- Outer link of a SCARA robot; it holds three drives and a lifting shaft with 20 kg on it.
- Datum: elbow axis and underside, z up. The shaft's axis is at x = -450.
- Elbow gear, from above: 113 mm body, flange seated at z = 8, twelve M6 on 125 mm.
- Roll gear, from below: 90 mm body, 115 mm flange seated at z = 14, twelve M4 on 102 mm.
- Two belts run from the shaft to motors at x = -188, at z = 48.5 and 65. Plates over the belts sit at z = 76, held by M5 screws near the walls. A cover starts at z = 87. Another, the roll cover, hangs from the underside round the roll gear and back to x = -298. Four M4 screws hold each.
- The arm below has its top at z = -18. Its two stops, 21 mm across and 46 mm apart, rise to z = -6, 130 mm from the elbow. The elbow turns 152° to either side.
- Loads: 490 N of lift at the shaft, 1.2 kN at the drive's peak; 1.7 kN at a stop.
- Gear axes parallel without shimming; mill travel 700 mm.
- 400 a year; die-casting tools are out of budget.

An open tub holds belts and gears and lets all but the roll gear and its cover be fitted from above. Sand casting in A356 gives it at this volume with only a pattern to pay for. It is parted at the underside, with 1.5° of draft outside.

The body is 594 mm long, which fits the mill, and 188 mm at its widest. The floor is 7 mm thick; the walls taper from 8 mm there to about 4 mm at the rim. A 5 mm bulkhead crosses it near the elbow, and the plates above close the tub against twisting.

The elbow gear's pad is 20 mm thick, from z = 8 down to -12. A keel of that depth runs out from it, overlaps the stops by 6 mm and meets them at about 153°. Round the shaft, a solid boss rises to z = 30 and gives the roll gear a 16 mm deep bore.

Seats carry 2.5 mm of stock. Rim and upper seats are milled first. The elbow gear's seat is cut with them. The body then lies on its rim while both gear bores and the roll gear's seat are cut from below, which keeps the two seats parallel.

The model, in build123d:

```python
"""Forearm body."""

import math
from functools import cache
from build123d import *

FOREARM = 450
PITCH = {3: 0.5, 4: 0.7, 5: 0.8, 6: 1, 8: 1.25, 10: 1.5, 12: 1.75}
CORE = {3: 2.5, 4: 3.3, 5: 4.2, 6: 5, 8: 6.8, 12: 10.2}
LEAD_IN = 0.5
STOCK = 2.5  # left on the castings where they are machined
NOTCH_W, NOTCH_DEPTH = 3.2, 3  # of the zero slots
ZERO_PIN, ZERO_PIN_D, ZERO_PIN_DEPTH = (17.5, 66), 6, 9  # across and along from the elbow: a gauge pin through arm and keel gives its zero
UNIT_D = 113
UNIT_PCD = 125
UNIT_N = 12
BODY_H = 87
BODY_DRAFT = 1.5
NOSE_R, TAIL_X, TAIL_Y, TAIL_R, FLANK_R = 64, 45, 42, 35, 1400
BODY_WALL, BODY_FLOOR, BODY_FILLET, POCKET_DRAFT = 8, 7, 2.5, 1
PAD_R, PAD_H, KEEL_HALF, KEEL_TOE, KEEL_HEEL = 70, 12, 27, -256, -228
TROUGH_X, TROUGH_L, TROUGH_W, TROUGH_FLOOR = -166, 144, 40, 1
LOW_SEAT, HIGH_SEAT, UNIT_SEAT_R = 8, 76, 70.5
COVER_SCREW_X, COVER_SCREW_IN, COVER_BOSS_R = (-397, 44), 10, 6.5
ROLL_SEAT, ROLL_RECESS_D, ROLL_RING_R, ROLL_RING_H, HAND_HOLE = 14, 116, 64, 30, 60  # the belts are reached through the hand hole, under the roll cover's tail
BOSS_W, BOSS_OVER, SEAT_IN, SEAT_CUTTER = 13, 5.5, 7.8, 19.05  # bosses on the walls carry nut plate and motor deck; sizes named _IN count from the outline
BULKHEAD_X, BULKHEAD_T = -82, 5  # with the motor deck it makes a closed box of the body
TOOLING_HOLES, TOOLING_D = [(-372, 16), (-260, -52), (-110, -52), (-110, 52)], 6  # they locate the casting and bolt it down in both set-ups
ROLL_MARK, ELBOW_MARK = (55, 72), (72, 82)  # zero slots in the underside, from and to so far from each axis
DECK_SCREW_X = (-350, -270, -190, BULKHEAD_X)
DECK_SCREW_IN = 16
ROLL_PCD = 102
ROLL_N = 12
ROLL_BODY_D = 90
NUT_SCREW_X = (24, 74)
NUT_SCREW_IN = 13
TEAL_TAIL_X = 120
TEAL_SCREWS = [(x, s * y) for x, y in ((30, 56), (TEAL_TAIL_X, 38)) for s in (-1, 1)]


def ring(pcd, count, start=0):
    """Points on a bolt circle."""
    return on_circle(pcd, [start + 360 * k / count for k in range(count)])


def on_circle(pcd, angles):
    return [(pcd / 2 * math.cos(math.radians(a)), pcd / 2 * math.sin(math.radians(a))) for a in angles]


def shifted(points, dx, dy=0):
    return [(x + dx, y + dy) for x, y in points]


def flank_centre():
    """Centre of the arc of the forearm's +y flank, which touches the nose and the tail corner."""
    nose, tail = Vector(-FOREARM, 0), Vector(TAIL_X, TAIL_Y)
    a, b, span = FLANK_R - NOSE_R, FLANK_R - TAIL_R, (tail - nose).length
    along, way = (a * a - b * b + span * span) / (2 * span), (tail - nose).normalized()
    return nose + way * along + Vector(way.Y, -way.X) * math.sqrt(a * a - along * along)


def half_width(x):
    centre = flank_centre()
    return centre.Y + math.sqrt(FLANK_R ** 2 - (x - centre.X) ** 2)


def by_flanks(xs, inset):
    """Pairs of points, so far inside the forearm's outline."""
    return [(x, s * round(half_width(x) - inset, 1)) for x in xs for s in (-1, 1)]


COVER_SCREWS, DECK_SCREWS = by_flanks(COVER_SCREW_X, COVER_SCREW_IN), by_flanks(DECK_SCREW_X, DECK_SCREW_IN)
NUT_PLATE_SCREWS = shifted(by_flanks([x - FOREARM for x in NUT_SCREW_X], NUT_SCREW_IN), FOREARM)  # from the quill
UP, DOWN = (Align.CENTER, Align.CENTER, Align.MIN), (Align.CENTER, Align.CENTER, Align.MAX)


def above(z, points):
    """Places on a face that looks up: holes and screws go down from them."""
    return [Pos(x, y, z) for x, y in points]


def below(z, points):
    return [Pos(x, y, z) * Rot(180, 0, 0) for x, y in points]


def bore(places, d, depth):
    with Locations(*places):
        Cylinder(d / 2, depth, align=DOWN, mode=Mode.SUBTRACT)


def tap(places, m, depth):
    """A blind thread, with its core hole two pitches deeper."""
    bore(places, m, depth)
    bore(places, CORE[m], depth + 2 * PITCH[m])


def lead_in(places, d):
    with Locations(*places):
        Cone(d / 2 - 1, d / 2 + LEAD_IN, 1 + LEAD_IN, align=DOWN, mode=Mode.SUBTRACT)


def rounded(size, r, at=(0, 0), plane=Plane.XY, turn=0):
    with BuildSketch(plane) as outline:
        with Locations(at):
            RectangleRounded(*size, r, rotation=turn)
    return outline.sketch


def cutter_run(points, d):
    """What a cutter of that diameter sweeps on its way through the points."""
    with BuildSketch() as swept:
        for a, b in zip(points, points[1:]):
            with Locations(((a[0] + b[0]) / 2, (a[1] + b[1]) / 2)):
                SlotCenterToCenter(math.dist(a, b), d, rotation=math.degrees(math.atan2(b[1] - a[1], b[0] - a[0])))
    return swept.sketch


def side_view(corners):
    with BuildSketch(Plane.XZ) as outline:
        Polygon(*corners, align=None)
    return outline.sketch


def forearm_plan(inset=0, z=0):
    """Round nose, long convex flanks, square tail."""
    centre, nose, tail = flank_centre(), Vector(-FOREARM, 0), Vector(TAIL_X, TAIL_Y)
    a, b = (centre + (p - centre).normalized() * (FLANK_R - inset) for p in (nose, tail))
    back = TAIL_X + TAIL_R - inset
    with BuildSketch(Plane.XY.offset(z)) as plan:
        with BuildLine():
            ThreePointArc((a.X, a.Y), (nose.X - NOSE_R + inset, 0), (a.X, -a.Y))
            for s in (-1, 1):
                RadiusArc((a.X, s * a.Y), (b.X, s * b.Y), s * (FLANK_R - inset))
                RadiusArc((b.X, s * b.Y), (back, s * TAIL_Y), s * (TAIL_R - inset))
            Line((back, -TAIL_Y), (back, TAIL_Y))
        make_face()
    return plan.sketch


def lean(height, angle):
    return height * math.tan(math.radians(angle))


def post(at, z0, z1, r, angle=POCKET_DRAFT, mode=Mode.ADD):
    """A drafted round from z0 to z1; r is its radius at z1, where it is narrowest."""
    wide = r + lean(abs(z1 - z0), angle)
    with Locations((*at, min(z0, z1))):
        Cone(*((wide, r) if z1 > z0 else (r, wide)), abs(z1 - z0), align=UP, mode=mode)


def island(size, at, z0, z1, r=4, angle=POCKET_DRAFT, mode=Mode.ADD, turn=0):
    """A drafted block from z0 to z1; size is taken at z1, where it is smallest."""
    grow = lean(abs(z1 - z0), angle)
    loft([rounded([v + 2 * g for v in size], r + g, at, Plane.XY.offset(z), turn) for z, g in ((z0, grow), (z1, 0))], ruled=True, mode=mode)


def wall_boss(first, last):
    """Takes a boss out of the room: it holds the screws from first to last, and runs into the wall."""
    way = math.atan2(last[1] - first[1], last[0] - first[0])
    depth, out = 2 * DECK_SCREW_IN, math.copysign(DECK_SCREW_IN - BOSS_OVER, first[1])
    middle = ((first[0] + last[0]) / 2 - out * math.sin(way), (first[1] + last[1]) / 2 + out * math.cos(way))
    island((math.dist(first, last) + BOSS_W, depth), middle, BODY_FLOOR - 1, HIGH_SEAT + STOCK, mode=Mode.SUBTRACT, turn=math.degrees(way))


@cache
def forearm_casting():
    """The body as cast, parted at its underside, with stock on its seats; the roll gear's boss is solid, and feeds the nose."""
    rim, quill, foot = BODY_H + STOCK, (-FOREARM, 0), BODY_FLOOR - 1
    with BuildPart() as room:
        loft([forearm_plan(BODY_WALL, BODY_FLOOR), forearm_plan(BODY_WALL - lean(rim + 1 - BODY_FLOOR, POCKET_DRAFT), rim + 1)], ruled=True)
        for at in COVER_SCREWS:
            post(at, foot, rim + 2, COVER_BOSS_R, mode=Mode.SUBTRACT)
        post(quill, foot, ROLL_RING_H, ROLL_RING_R, 3, Mode.SUBTRACT)
        for side in (0, 1):
            wall_boss(*shifted(NUT_PLATE_SCREWS[side::2], *quill))
        for at in DECK_SCREWS:
            wall_boss(at, at)
        island((BULKHEAD_T, 3 * half_width(BULKHEAD_X)), (BULKHEAD_X, 0), foot, HIGH_SEAT + STOCK, r=2, mode=Mode.SUBTRACT)
    with BuildPart() as keel:
        island((2 * -KEEL_TOE, 2 * KEEL_HALF - 1), (0, 0), 0, -PAD_H, r=KEEL_HALF - 2, angle=3)
        extrude(side_view([(KEEL_TOE, 0), (KEEL_HEEL, -PAD_H), (0, -PAD_H), (0, 0)]), 2 * KEEL_HALF, both=True, mode=Mode.INTERSECT)
    with BuildPart() as body:
        loft([forearm_plan(), forearm_plan(lean(rim, BODY_DRAFT), rim)], ruled=True)
        add(room.part, mode=Mode.SUBTRACT)
        add(keel.part)
        post((0, 0), 0, -PAD_H - STOCK, PAD_R - 1.2, 5)
        post((0, 0), foot, LOW_SEAT + STOCK, UNIT_SEAT_R - 4, 10)
        island((TROUGH_L, TROUGH_W), (TROUGH_X, 0), BODY_FLOOR + 1, TROUGH_FLOOR, r=12, angle=3, mode=Mode.SUBTRACT)
        for z in (LOW_SEAT + STOCK + 1, -PAD_H - STOCK - 1):
            post((0, 0), z, 0, UNIT_D / 2 - STOCK - 0.8, 2, Mode.SUBTRACT)
        post((TEAL_TAIL_X - FOREARM, 0), BODY_FLOOR + 1, -1, HAND_HOLE / 2 - 1.5, 3, Mode.SUBTRACT)
        for z in (0, TROUGH_FLOOR, BODY_FLOOR):
            fillet(body.edges().filter_by(lambda e: all(abs(v.Z - z) < 0.01 for v in (e @ 0, e @ 0.5, e @ 1))).filter_by(lambda e: e.is_interior), BODY_FILLET)
    return body.part


def seat_runs():
    """The cutter's runs over the wall bosses, round the cover's screw posts, and over the bulkhead."""
    inset, gap = SEAT_IN + SEAT_CUTTER / 2, COVER_BOSS_R + SEAT_CUTTER / 2
    front = by_flanks((NUT_SCREW_X[0] - FOREARM - BOSS_W, COVER_SCREW_X[0] - gap), inset)
    inside = by_flanks([COVER_SCREW_X[0] + s * gap for s in (-1, 1)], COVER_SCREW_IN + gap + 1)
    back = by_flanks((COVER_SCREW_X[0] + gap, *DECK_SCREW_X, BULKHEAD_X + BOSS_W), inset)
    return [*[run[side::2] for run in (front, inside, back) for side in (0, 1)], by_flanks([BULKHEAD_X], inset + 1)]


def zero_slots():
    """Each slot's ends, and the height of the face that it is cut into."""
    return [([(r - FOREARM, 0) for r in ROLL_MARK], 0), ([(-r, 0) for r in ELBOW_MARK], -PAD_H)]


quill = (-FOREARM, 0)
with BuildPart() as body:
    add(forearm_casting())
    # from above: rim, seats of nut plate and motor deck, elbow seat
    with Locations((-220, 0, BODY_H)):
        Box(700, 300, 2 * STOCK, align=UP, mode=Mode.SUBTRACT)
    for run in seat_runs():
        extrude(Pos(0, 0, HIGH_SEAT) * cutter_run(run, SEAT_CUTTER), 2 * STOCK, mode=Mode.SUBTRACT)
    bore(below(LOW_SEAT, [(0, 0)]), 2 * UNIT_SEAT_R, 2 * STOCK)
    tap(above(HIGH_SEAT, DECK_SCREWS + shifted(NUT_PLATE_SCREWS, *quill)), 5, 13.5)
    tap(above(BODY_H, COVER_SCREWS), 4, 9)
    bore(below(0, TOOLING_HOLES), TOOLING_D, BODY_FLOOR)
    # from below: the bores of both gears, the roll gear's seat, and the zero marks
    bore(above(-PAD_H, [(0, 0)]), 2 * PAD_R + 4, 2 * STOCK)
    bore(below(-PAD_H, [(0, 0)]), UNIT_D, PAD_H + LOW_SEAT)
    lead_in(above(LOW_SEAT, [(0, 0)]), UNIT_D)
    bore(below(-PAD_H, ring(UNIT_PCD, UNIT_N)), 6, PAD_H + LOW_SEAT)
    bore(below(0, [quill]), ROLL_RECESS_D, ROLL_SEAT)
    bore(below(0, [quill]), ROLL_BODY_D, ROLL_RING_H)
    lead_in(below(ROLL_SEAT, [quill]), ROLL_BODY_D)
    tap(below(ROLL_SEAT, shifted(ring(ROLL_PCD, ROLL_N), *quill)), 4, 12.2)
    tap(below(0, shifted(TEAL_SCREWS, *quill)), 4, BODY_FLOOR + 1.5)
    pin = below(-PAD_H, [(-ZERO_PIN[1], ZERO_PIN[0])])
    bore(pin, ZERO_PIN_D, ZERO_PIN_DEPTH)
    bore(pin, ZERO_PIN_D - 0.2, ZERO_PIN_DEPTH + 2)
    lead_in(pin, ZERO_PIN_D)
    for ends, z in zero_slots():
        extrude(Pos(0, 0, z) * cutter_run(ends, NOTCH_W), NOTCH_DEPTH, mode=Mode.SUBTRACT)

result = body.part
```
